Background: a camera cradle tilts between two side plates that hang from a pair of arches. This one carries the servo that turns the cradle. Datum: the servo shaft, y to the rear, z up.

- Arches: 1.5 mm plates at y = ±29.1. Each has an upright tab, 6.8 mm high and 1.2 mm long, centred at z = 33 and split for an M3 screw. Above z = 40.3 the arches step outward over this part.
- Servo, mounted from outside: body 22 x 11 mm lying along y, its middle 6 mm in front of the shaft; M2 ear holes 28 mm apart; ears 32 mm long overall.
- Stall torque 0.2 N·m; weight of the cradle side 5.5 N in a hard landing.
- Every gram is carried by the aircraft. 1,000 a year.

Everything here lies in one plane, so the part is a flat plate, routed from 1.5 mm 7075-T6. At that thickness the 1.2 mm tabs stop 0.3 mm short of the outer face, and the M3 heads clamp the plate itself.

The top is 64 mm wide to take both mortises, 8 x 1.6 mm, each widened in the middle for its screw. The top corners reach z = 39.5, just under the step in the arches, and the edge dips to 35 between them.

Below z = 27.5 the sides run in towards the servo. The lower edge spans y = -22.5 to 11.5, which backs the full length of the ears and makes the plate lopsided, as the servo is. The window is 22.3 x 11.3 mm, with 3.35 mm of plate beneath it.

Stall torque puts only 0.2 / 0.028 = 7 N on each ear screw. Two 15 mm holes in the wide upper part save about 1.5 g.

CAD program (CadQuery, mm):

```python
"""Drive plate, drawn flat with the servo shaft at the origin: x is the brief's y, to the rear; y is its z, up; z runs inward from the outer face.

ROLL_Z and TILT_Z, the height of the shaft, are measured from the underside of the cradle.
"""

import cadquery as cq

ROLL_Z = 36  # centre of the arches
TILT_Z = 32
M2_CLEAR = 2.2
M3_CLEAR = 3.2
SHEET = 1.5
CORNER_R = 1
PLATE_CORNER_R = 4
MORTISE_L = 8
MORTISE_W = SHEET + 0.1
JOINT_Z = 29
SIDE_W = 64
SIDE_TOP = 39.5
SIDE_DIP = 35
SIDE_SHOULDER = 27.5
SIDE_HOLE_D = 15
SIDE_HOLE = (11, 21.5)
DRIVE_BOTTOM = -9
DRIVE_CORNERS = (-22.5, 11.5)
TOP_W = 54
BOSS = (4.5, 1)  # diameter, height: on each side of the top plate, which is TOP_W wide, bosses carry the flanged rollers that the arches run on
BEARING_W = 2.5
FLANGE_T = 0.6
SIDE_PLAY = 0.05  # between each arch and the flanges of its rollers
SERVO_L = 22
SERVO_W = 11
SERVO_PLAY = 0.3
SHAFT_OFFSET = 6
SERVO_HOLES = 28
BOSS_Y = TOP_W / 2 + BOSS[1]
ARCH_GAP = 2 * (BOSS_Y + BEARING_W - FLANGE_T - SIDE_PLAY - SHEET)
ARCH_Y = ARCH_GAP / 2 + SHEET / 2


def both_sides(x, y):
    return [(x, y), (-x, y)]


def servo_window_outline():
    """Window and ear holes of a servo whose shaft is at the origin."""
    return (
        cq.Sketch()
        .push([(-SHAFT_OFFSET, 0)])
        .rect(SERVO_L + SERVO_PLAY, SERVO_W + SERVO_PLAY)
        .reset()
        .vertices()
        .fillet(CORNER_R)
        .reset()
        .push([(-SHAFT_OFFSET + side * SERVO_HOLES / 2, 0) for side in (1, -1)])
        .circle(M2_CLEAR / 2)
        .reset()
    )


def side_plate(bottom, radius):
    """bottom: the corners of the lower end, from front to rear."""
    half = SIDE_W / 2
    mortises = both_sides(ARCH_Y, ROLL_Z + JOINT_Z - TILT_Z)
    plate = (
        cq.Workplane("XY")
        .moveTo(half, SIDE_TOP)
        .threePointArc((0, SIDE_DIP), (-half, SIDE_TOP))
        .lineTo(-half, SIDE_SHOULDER)
    )
    for x, y in bottom:
        plate = plate.lineTo(x, y)
    plate = plate.lineTo(half, SIDE_SHOULDER).close().extrude(SHEET)
    plate = plate.edges("|Z").edges("not >Y").fillet(radius)
    plate = plate.edges("|Z").edges(">Y").fillet(CORNER_R)
    plate = plate.pushPoints(both_sides(*SIDE_HOLE)).circle(SIDE_HOLE_D / 2).cutBlind(SHEET)
    # Each mortise takes a tab, and the screw between its prongs.
    plate = plate.pushPoints(mortises).slot2D(MORTISE_L, MORTISE_W, 90).cutBlind(SHEET)
    return plate.pushPoints(mortises).circle(M3_CLEAR / 2).cutBlind(SHEET)


plate = side_plate([(y, DRIVE_BOTTOM) for y in DRIVE_CORNERS], PLATE_CORNER_R)
window = cq.Workplane("XY").placeSketch(servo_window_outline()).extrude(SHEET)

result = plate.cut(window)
```
